A robot's column rises on a central rail. Two upright rods, 142 mm apart, help to keep it from twisting. Design the rod.

- It stands on a 4 mm deck plate, over a 6.6 mm hole; an M6 screw comes from below. Heights are from this plate's top.
- The column's sintered bronze bush has a bore of 10.1 mm and is 20 mm long. It sits at 144 to 164 mm when the column is down, and travels 200 mm up.
- A foam seal grips the rod at 93 to 96 mm.
- A 5 N touch at the screen's edge puts about 5.2 N sideways on each rod at the bush. There the rod may bend 1 mm at most with the column raised.
- The rod must be held while its screw is tightened.
- Part of it is in view and gets wiped.
- Quantity: 240 a year.

The rod is a cantilever and a running surface at once. Ground, hardened shafting of 10 mm comes ready for bronze bushes, so it only needs cutting to length and end work. The steel is stainless, X46Cr13, left bright, because the rod gets wiped. Blackened carbon steel would hold off rust only while it is oiled, and a damp cloth takes the oil away.

With the column raised, the bush's middle stands 354 mm up. There 5.2 N bends a 10 mm steel rod by 5.2 x 354³ / (3 x 205,000 x 491) = 0.76 mm, inside the 1 mm allowed.

The bush's top reaches 364 mm. A length of 380 mm keeps it fully on the rod with 16 mm to spare. The upper end has a 1 mm chamfer that leads the bush on.

The foot is square, with an M6 thread 13 mm deep. Two flats, 8 mm across, take a spanner at 20 to 32 mm. That is below both the seal and the bush's lowest point, so neither ever meets their edges.

The part in build123d (millimetres):

```python
"""Lift rod, of hardened and ground stainless shafting X46Cr13, left bright."""

from build123d import *

END_THREAD = 13
ROD_D = 10
LIFT_ROD_L, ROD_FLATS, ROD_FLATS_Z = 380, 8, (20, 32)
HANGING = (Align.CENTER, Align.CENTER, Align.MAX)
CUT = Mode.SUBTRACT


def below(z, points):
    return [Location((x, y, z), (180, 0, 0)) for x, y in points]


def holes(places, d, depth):
    with Locations(*places):
        Cylinder(d / 2, depth, align=HANGING, mode=CUT)


def block(x, y, z, mode=Mode.ADD):
    """A box between two values on each axis; one number is a width about zero."""
    spans = [sorted(v) if isinstance(v, tuple) else (-v / 2, v / 2) for v in (x, y, z)]
    with Locations(tuple((a + b) / 2 for a, b in spans)):
        Box(*(b - a for a, b in spans), mode=mode)


def turned(*profile):
    """The half section (radius, z) of a round piece, to revolve about z."""
    with BuildSketch(Plane.XZ) as section:
        Polygon(*profile, align=None)
    return section.sketch


r = ROD_D / 2
with BuildPart() as rod:
    revolve(turned((0, 0), (r - 0.5, 0), (r, 0.5), (r, LIFT_ROD_L - 1), (r - 1, LIFT_ROD_L), (0, LIFT_ROD_L)), Axis.Z)
    holes(below(0, [(0, 0)]), 6, END_THREAD)
    for side in (1, -1):  # for a spanner
        block((side * ROD_FLATS / 2, side * ROD_D), ROD_D, ROD_FLATS_Z, CUT)

result = rod.part
```
